Operators read three status lights on a fixture unit from several steps away and from either side. The lights are small LEDs in a row on a board inside a black cover; this part brings their light out.

- Seat in the cover: a recess 11.9 x 11.3 mm, 0.5 mm deep, with three 2.2 mm holes 3.3 mm apart along its longer side, the middle one at the centre.
- The board's face lies 5.5 mm below the floor of the recess. Keep 1 mm above it free for the LEDs.
- The three colours must stay distinct.
- It may rise 3 mm above the recess floor.
- It is glued in and must keep dust out.
- Weld spatter may strike it.
- 1,200 a year.

To be seen from the side, the light has to leave through a raised, curved surface. To stay distinct, each LED needs its own path. A clear polycarbonate moulding does both in one piece, and it stands knocks. It does not stand heat as well: it softens at about 145 °C, so weld spatter will pit and cloud it in time. As it is glued in, a clouded lens means changing the whole sealed sensor cassette that the cover belongs to. The mould is polished and gated at one end.

The body is 11.6 x 11 mm, with 0.15 mm of play a side in the recess. Its edges are 1 mm high, so half of that stands above the cover. From there the top arches to 1.7 mm.

Three light pipes, 4 mm long, reach down through the holes and end 1.5 mm above the board. They taper from 2 to 1.8 mm, which gives draft and eases them into the 2.2 mm holes.

Four ribs, 0.7 mm wide and 0.3 mm higher at the crown, run across the arch between and beside the pipes. They mark off three separate windows.

The part in FreeCAD (millimetres):

```python
"""LED lens."""

import FreeCAD as App
import Part
from FreeCAD import Vector

LENS_X, LENS_L, LENS_CHORD, LENS_RIM, LENS_RISE = 13.9, 11.6, 11, 1, 1
LENS_RIB, LENS_RIB_T = 0.3, 0.7  # ribs part the three lights
LED_PITCH = 3.3
PIPE_D = 2
PIPE_L = 4
LED_XS = [LENS_X + k * LED_PITCH for k in (-1, 0, 1)]


def lens_section(rise):
    rim = [
        Vector(0, -LENS_CHORD / 2, LENS_RIM),
        Vector(0, -LENS_CHORD / 2, 0),
        Vector(0, LENS_CHORD / 2, 0),
        Vector(0, LENS_CHORD / 2, LENS_RIM),
    ]
    edges = [Part.LineSegment(a, b).toShape() for a, b in zip(rim, rim[1:])]
    edges.append(Part.Arc(rim[-1], Vector(0, 0, LENS_RIM + rise), rim[0]).toShape())
    return Part.Face(Part.Wire(edges))


rib = lens_section(LENS_RISE).extrude(Vector(LENS_RIB_T, 0, 0))
rib.translate(Vector(-LENS_RIB_T / 2, 0, 0))

lens = lens_section(LENS_RISE - LENS_RIB).extrude(Vector(LENS_L, 0, 0))
lens.translate(Vector(-LENS_L / 2, 0, 0))

ribs = [
    rib.translated(Vector((i - len(LED_XS) / 2) * LED_PITCH, 0, 0))
    for i in range(len(LED_XS) + 1)
]
pipes = [
    Part.makeCone(PIPE_D / 2 - 0.1, PIPE_D / 2, PIPE_L, Vector(x - LENS_X, 0, -PIPE_L))
    for x in LED_XS
]

result = lens.multiFuse(ribs + pipes).removeSplitter()
Part.show(result)
```
